The front of a bomb disposal robot's hull is closed by a sloping lid on a foam gasket. Along the hull's front wall the gasket needs something to lie on.

- The gasket is 9 mm wide. Its seat must lie in one plane with the top edges of the hull sides, which fall 15° towards the front.
- The sides stand 332 mm apart inside.
- The front wall is 4 mm aluminium 5052, upright, and its top can be cut to any height.
- The lid's front lip hangs 1 mm ahead of the wall's outer face, so nothing may project past that face.
- Two latches at the front pull the lid down with up to 300 N each.
- The joint to the wall is permanent and must keep rain out.
- 30 a year.

The wall's edge offers the gasket only 4 of the 9 mm it needs, so the seat has to reach inward. A flat strip does this: 332 mm long to fill the space between the sides, and 10 mm deep to carry the whole gasket.

It is 3 mm thick. The two latches' 600 N, spread over 332 mm, is 1.8 N per millimetre. On an overhang of about 6 mm that bends the strip to only a few MPa.

I cut it by laser from 5052-H32 sheet, the wall's own alloy, so it welds to the wall and sides. It needs no fold or hole. The slope comes from how it is set on the wall, and its front edge stays level with the wall's face, clear of the lid's lip. The weld that keeps the rain out runs along the outside, and must be dressed flush with that face, or its bead fills the lip's 1 mm gap. The welds at the ends are dressed flush with the seat, so that the gasket lies flat.

The part in FreeCAD (millimetres):

```python
"""Nose sill, drawn flat: the gasket lies on z = 0, and -y points down the slope to the front. The origin is under the crease where the lid's slope begins, 315 mm behind the strip."""

import math
import FreeCAD as App
import Part
from FreeCAD import Vector

HULL_X = 172
SIDE_T = 6
INNER_X = HULL_X - SIDE_T
NOSE_Y = -458
CREASE_Y = -145
SLOPE = 15
SILL_T, NOSE_SEAL = 3, 9  # the sill's thickness, and the width of the gasket on it


def span(half):
    return -half, half


def block(xs, ys, zs):
    corner = Vector(min(xs), min(ys), min(zs))
    return Part.makeBox(abs(xs[1] - xs[0]), abs(ys[1] - ys[0]), abs(zs[1] - zs[0]), corner)


NOSE_L = (CREASE_Y - NOSE_Y) / math.cos(math.radians(SLOPE))
NOSE_SILL_Y = (-NOSE_L - 1, NOSE_SEAL - NOSE_L)

sill = block(span(INNER_X), NOSE_SILL_Y, (-SILL_T, 0))

result = sill
Part.show(result)
```
